We need the foot of a small camera head: it bolts to a flat deck and holds a servo's four-arm horn still while the servo and head turn half a turn above it. Measured from the pan axis at the deck, the deck's four M2 holes are at x -10.8 and 19.2, y ±13 mm; the horn's flat face is 3 mm up, its arms are 1.6 mm thick and reach 9.8 mm, two of them tapering from 5 to 4.2 mm wide and two 3.8 mm wide, with 1.1 mm holes at 8 mm radius, and its centre screw (4.5 mm head) is driven from below. So the head is already on when the foot is bolted down, and it overhangs the two deck holes at x -10.8: their screws come up through the deck into nuts laid on the foot. The servo's gear tower sweeps a 9 mm radius down to 8 mm above the deck and its case stays above 14.3 mm; stall torque is 0.18 N m, the tipping moment 0.015 N m, loose leads nearby must stay off the horn, and we use 100,000 a year, dry.

The torque decides the horn's seat. The two wider arms carry it, 0.18 / (2 × 0.008 m) = 11 N each, so angle ribs 1.4 mm high form a cross-shaped recess with 0.1 mm of play beside those arms. Four screws from below only hold the horn down; 1.4 mm of floor lies under their heads. A 6 mm hole in the middle lets the centre screw through.

A cup 23.4 mm across stands round the horn. Its rim, at 10.6 mm, is 2.6 mm above the end of the gear tower and 3.7 mm below the case, so it fences off loose leads and touches nothing that turns.

The plate is 37 x 33 mm, which puts the deck holes 3.5 mm from its edges. The two at x 19.2 have 4.2 mm counterbores on top, which suit screw heads but not the nuts at x -10.8: an M2 nut is 4 mm across its flats, and would bear on its corners alone, by 0.2 mm at most. So the holes at x -10.8 are plain, and each nut lies on the flat face, where it bears all round the 2.4 mm hole without a washer. At 100,000 a year it is moulded in ABS, pulled along the cup's axis. The underside is hollowed by 1.1 mm, which leaves a 1.9 mm floor closer to the cup's 1.1 mm wall, with full-height pads at the deck screws.

The part in build123d (millimetres):

```python
"""Base."""

import math
from build123d import *

DRAFT = 1
SEAT_DRAFT = 0.6  # cup
ROOT_R = 0.5
LEAD_IN = 0.3
MARK_DEPTH = 0.08  # ejector marks
CROSS_REACH = 9.8
CROSS_ROOT_W = 5
CROSS_END_W = 4.2
HORN_PLAY = 0.1  # a side, in the recess; the horn screws take it up
BASE_L, BASE_W, BASE_H, BASE_R, BASE_X = 37, 33, 3, 3, 4.2
HOST_PITCH, HOST_HOLE, HOST_BORE, HOST_BORE_DEPTH = (30, 26), 2.4, 4.2, 1.4
BASE_HOLLOW, BASE_RIM, BASE_PAD_R = 1.1, 1.2, 3
CUP_D, CUP_WALL, CUP_TOP = 23.4, 1.1, 10.6
CUP_FLOOR, CUP_RIB_T, CUP_RIB_H = BASE_H, 1, 1.4
CUP_MARK_R, CUP_MARK_D = 7.9, 3
ACCESS_HOLE, CROSS_SCREW_R = 6, 8
SMALL_CLEAR, SMALL_BORE, SMALL_GRIP = 1.8, 3.1, 1.4  # for the 1.5 screws of the horn; grip: the wall under a head
CROSS_SCREW_SEAT = CUP_FLOOR - SMALL_GRIP
LOW = (Align.CENTER, Align.CENTER, Align.MIN)
HIGH = (Align.CENTER, Align.CENTER, Align.MAX)


def tan(degrees):
    return math.tan(math.radians(degrees))


def cross(grow=0.0):
    """The recess for the four-arm horn, running out through the cup's wall."""
    root, far = CROSS_ROOT_W / 2 + grow, CUP_D / 2
    end = root - (CROSS_ROOT_W - CROSS_END_W) / 2 * (far - root) / (CROSS_REACH - CROSS_ROOT_W / 2)
    quarter = [Vector(far, -end), Vector(far, end), Vector(root, root)]
    with BuildSketch(mode=Mode.PRIVATE) as outline:
        Polygon(*[p.rotate(Axis.Z, 90 * k) for k in range(4) for p in quarter], align=None)
        fillet(outline.vertices().sort_by_distance((0, 0, 0))[:4], 1.5 - grow)
    return outline.sketch


with BuildPart() as base:
    with BuildSketch():
        with Locations((BASE_X, 0)):
            RectangleRounded(BASE_L, BASE_W, BASE_R)
    extrude(amount=BASE_H, taper=DRAFT)
    fillet(base.edges().group_by(Axis.Z)[-1], 0.6)

    # Hollow underside, with a rim and a pad under each host screw
    with BuildSketch() as hollow:
        with Locations((BASE_X, 0)):
            Rectangle(BASE_L - 2 * BASE_RIM, BASE_W - 2 * BASE_RIM)
            with GridLocations(HOST_PITCH[0] + BASE_PAD_R, HOST_PITCH[1] + BASE_PAD_R, 2, 2):
                RectangleRounded(3 * BASE_PAD_R, 3 * BASE_PAD_R, BASE_PAD_R, mode=Mode.SUBTRACT)
        fillet(hollow.vertices().group_by(Axis.X)[0] + hollow.vertices().group_by(Axis.X)[-1]
               + hollow.vertices().group_by(Axis.Y)[0] + hollow.vertices().group_by(Axis.Y)[-1], 0.6)
    extrude(amount=BASE_HOLLOW, mode=Mode.SUBTRACT)
    fillet(base.edges().filter_by_position(Axis.Z, BASE_HOLLOW - 0.01, BASE_HOLLOW + 0.01), ROOT_R)

    # Cup
    with Locations((0, 0, BASE_H)):
        Cone(CUP_D / 2, CUP_D / 2 - (CUP_TOP - BASE_H) * tan(SEAT_DRAFT), CUP_TOP - BASE_H, align=LOW)
    fillet([e for e in base.edges().filter_by(GeomType.CIRCLE) if abs(e.radius - CUP_D / 2) < 0.01], ROOT_R)
    inside = CUP_D / 2 - CUP_WALL
    with Locations((0, 0, CUP_FLOOR)):
        Cone(inside, inside + (CUP_TOP - CUP_FLOOR) * tan(SEAT_DRAFT), CUP_TOP - CUP_FLOOR, align=LOW, mode=Mode.SUBTRACT)
    fillet([e for e in base.edges().filter_by(GeomType.CIRCLE) if abs(e.radius - inside) < 0.01], ROOT_R)

    # Four angle ribs leave the cross-shaped recess that keys the horn
    with BuildSketch(Plane.XY.offset(CUP_FLOOR)):
        add(cross(HORN_PLAY + CUP_RIB_T))
        add(cross(HORN_PLAY), mode=Mode.SUBTRACT)
        Circle(inside + 0.4, mode=Mode.INTERSECT)
    extrude(amount=CUP_RIB_H)
    with BuildSketch(Plane.XY.offset(CUP_FLOOR + CUP_RIB_H)):  # lead-in
        add(cross(HORN_PLAY + LEAD_IN))
    with BuildSketch(Plane.XY.offset(CUP_FLOOR + CUP_RIB_H - 2 * LEAD_IN)):
        add(cross(HORN_PLAY - 0.01))
    add(loft(ruled=True, mode=Mode.PRIVATE) & Cylinder(inside - ROOT_R, CUP_TOP, align=LOW, mode=Mode.PRIVATE), mode=Mode.SUBTRACT)
    with Locations((0, 0, CUP_FLOOR)):
        with PolarLocations(CUP_MARK_R, 4, start_angle=45):
            Cylinder(CUP_MARK_D / 2, MARK_DEPTH, align=HIGH, mode=Mode.SUBTRACT)

    with Locations((BASE_X + HOST_PITCH[0] / 2, 0, BASE_H)):
        with GridLocations(0, HOST_PITCH[1], 1, 2):
            CounterBoreHole(HOST_HOLE / 2, HOST_BORE / 2, HOST_BORE_DEPTH)
    with Locations((BASE_X - HOST_PITCH[0] / 2, 0, BASE_H)):  # plain: nuts lie on the face here
        with GridLocations(0, HOST_PITCH[1], 1, 2):
            Hole(HOST_HOLE / 2)
    Hole(ACCESS_HOLE / 2)
    with Locations(Plane.YX):
        with PolarLocations(CROSS_SCREW_R, 4):
            CounterBoreHole(SMALL_CLEAR / 2, SMALL_BORE / 2, CROSS_SCREW_SEAT)

result = base.part
```
